In a robot's ingot gripper, four of these hang a welded steel frame under the plate that bolts to the robot. The plate's underside is 148.5 mm above the frame's two rails, which are 35 mm wide with their middles 264 mm apart; the posts stand on the rails, 230 mm apart along them, and the plate measures 280 × 320 mm. Together they carry up to 140 kg, which the robot swings sideways with 1.3 g. At 1,000 grippers a year, 4,000 are needed.

Sideways the load is 140 kg × 12.9 m/s² = 1,800 N, or 450 N for each post. Held at both ends over 148.5 mm, a post bends with 33 N m.

Square tube of 35 × 35 × 3 mm has a section modulus of 3.6 cm³, so this bending causes about 9 MPa. The size comes from the joint instead: at 35 mm the post is as wide as the rail and stands flush on it. At the top it stays 7.5 mm inside the plate's edge one way and 10.5 mm the other, which leaves room for a fillet weld all round.

S235 tube is cheap and welds without preparation. The post needs no holes, so it is sawn square to 148.5 mm and nothing more.

CAD program (build123d, mm):

```python
"""Frame post, upright in the gripper; here it lies along X, its middle on the origin. FRAME_Z is the height of the rails' middle from the plate's top."""

from build123d import *

ADAPTER_THICK = 12
FRAME_TUBE = 35
FRAME_WALL = 3
FRAME_CORNER = 4
FRAME_Z = -178


def cuts(features):
    return [solid for feature in features.values() for solid in feature.solids()]


POST_LENGTH = -FRAME_Z - FRAME_TUBE / 2 - ADAPTER_THICK
length = POST_LENGTH
features = None

with BuildPart() as tube:
    with BuildSketch(Plane.YZ):
        RectangleRounded(FRAME_TUBE, FRAME_TUBE, FRAME_CORNER)
        RectangleRounded(FRAME_TUBE - 2 * FRAME_WALL, FRAME_TUBE - 2 * FRAME_WALL, FRAME_CORNER - FRAME_WALL, mode=Mode.SUBTRACT)
    extrude(amount=length / 2, both=True)
    if features:
        add(cuts(features), mode=Mode.SUBTRACT)

result = tube.part
```
